Seal wanted between a motor controller's aluminium housing and its flat lid, against rain and hose spray on a drone.

Datum: the middle of the housing's motor end, x away from the motor, y across, in mm. Housing and lid are 102 long and 56 wide, with 5 mm corner radii at the far end only. The housing's rim is 1.6 wide at the sides and far end, and 3 at the motor end. Screw bosses widen it: they are 14 wide, centred at x 1.5, 31.5 and 81.5, and reach 7.1 in from each side.

M3 lid screws stand at x 3.5, 28 and 85, y ±24.6. Screwed down, the lid is to stay 1 mm off the rim. Only the foam between them holds it off, and medium thread locker keeps the screws where they are set. The depot may open it for inspection. Quantity is 800 a year.

The gap is 1 mm, so I take closed-cell foam of 1.5 mm. It is squeezed by a third, which takes up small waves in lid and rim, and its closed cells don't soak up water.

No hard stop keeps that gap, and a screw done up tight would crush the foam. So the six screws are turned until their heads just touch the lid as it lies on the foam, then one turn more, a little at a time all round: an M3 thread advances 0.5 mm a turn, which leaves 1 mm. The count holds only for foam at its full 1.5 mm, so a new gasket goes in whenever the lid has been off.

The outline is that of the lid. A band only as wide as the 1.6 mm rim would be hard to handle and to lay straight, so it is 4 mm wide at the sides and far end and overhangs inward. At the motor end it keeps the rim's 3 mm.

Round the screws the foam widens with the bosses. The 3.4 mm holes keep about 1.7 mm of foam on the outside and 2 mm on the inside, so each screw passes through the seal without cutting it. Inner corners are rounded.

The piece is flat, with many curves, so it is laser cut from sheet without a die. It isn't glued, and comes away with the lid.

CAD program (FreeCAD, mm):

```python
"""Lid gasket. Here the housing's motor end lies at x = -62 and x runs toward the motor: the brief's x is -62 less this x."""

import math

import FreeCAD as App
import Part
from FreeCAD import Vector

CLEAR = {3: 3.4, 4: 4.5, 5: 5.5, 6: 6.6}  # ISO 273, medium
NECK_X = -62
ESC_X = -164
ESC_W = 56
LID_GASKET_T = 1.5
LID_GASKET_W = 4
BRACKET_X = (-140, -97)
LID_SCREWS = [(x, y) for x in (-147, -90, -65.5) for y in (-24.6, 24.6)]
LEAD_SEAL_T = 3


def outline(arcs):
    """A face bounded by arcs (x, y, radius, start angle, end angle), joined by straight lines."""
    edges = []
    first = last = None
    for x, y, radius, start, end in arcs:
        a, middle, b = [
            Vector(x + radius * math.cos(t), y + radius * math.sin(t), 0)
            for t in (start, (start + end) / 2, end)
        ]
        if last is None:
            first = a
        elif last.distanceToPoint(a) > 1e-6:
            edges.append(Part.LineSegment(last, a).toShape())
        edges.append(Part.Arc(a, middle, b).toShape())
        last = b
    edges.append(Part.LineSegment(last, first).toShape())
    return Part.Face(Part.Wire(edges))


def controller_plan(thickness):
    plan = Part.makeBox(NECK_X - ESC_X, ESC_W, thickness, Vector(ESC_X, -ESC_W / 2, 0))
    corners = [
        e for e in plan.Edges
        if abs(e.CenterOfMass.x - ESC_X) < 0.01 and abs(e.CenterOfMass.y) > 1
    ]
    return plan.makeFillet(5, corners)


def controller_room(wall):
    """The gasket's opening in plan, set in by that wall except at the motor end, and cut back round the housing's bosses.
    Each boss takes a lid screw; four of them also take a screw from a bracket on the housing's side."""
    bosses = [(x + bracket) / 2 for (x, _), bracket in zip(LID_SCREWS[::2], BRACKET_X)] + [NECK_X - 1.5]
    boss_r = 1.5
    room_r = 3.2
    side = ESC_W / 2 - wall
    boss_side = ESC_W / 2 - 14.2 / 2
    boss_y = boss_side + boss_r
    room_y = side - room_r
    # The room's rounding runs straight into the boss's rounding, tangent at this angle
    tilt = math.asin((boss_y - room_y) / (room_r + boss_r))
    reach = (room_r + boss_r) * math.cos(tilt)
    quarter = math.pi / 2

    arcs = [(ESC_X + wall + room_r, room_y, room_r, 2 * quarter, quarter)]
    for x in bosses:
        left = x - 14 / 2 + boss_r
        right = x + 14 / 2 - boss_r
        arcs.append((left - reach, room_y, room_r, quarter, tilt))
        arcs.append((left, boss_y, boss_r, 2 * quarter + tilt, 3 * quarter))
        if x != bosses[-1]:
            arcs.append((right, boss_y, boss_r, 3 * quarter, 4 * quarter - tilt))
            arcs.append((right + reach, room_y, room_r, 2 * quarter - tilt, quarter))
    # The last bosses reach past the motor end of the room
    arcs.append((NECK_X - LEAD_SEAL_T - room_r, boss_side - room_r, room_r, quarter, 0))

    other_side = [(x, -y, radius, -end, -start) for x, y, radius, start, end in reversed(arcs)]
    return outline(arcs + other_side)


def lid_plan(thickness):
    holes = [Part.makeCylinder(CLEAR[3] / 2, thickness + 2, Vector(x, y, -1)) for x, y in LID_SCREWS]
    return controller_plan(thickness).cut(holes)


def make_lid_gasket():
    room = controller_room(LID_GASKET_W).extrude(Vector(0, 0, LID_GASKET_T + 2))
    room.translate(Vector(0, 0, -1))
    return lid_plan(LID_GASKET_T).cut(room)


result = make_lid_gasket()
Part.show(result)
```
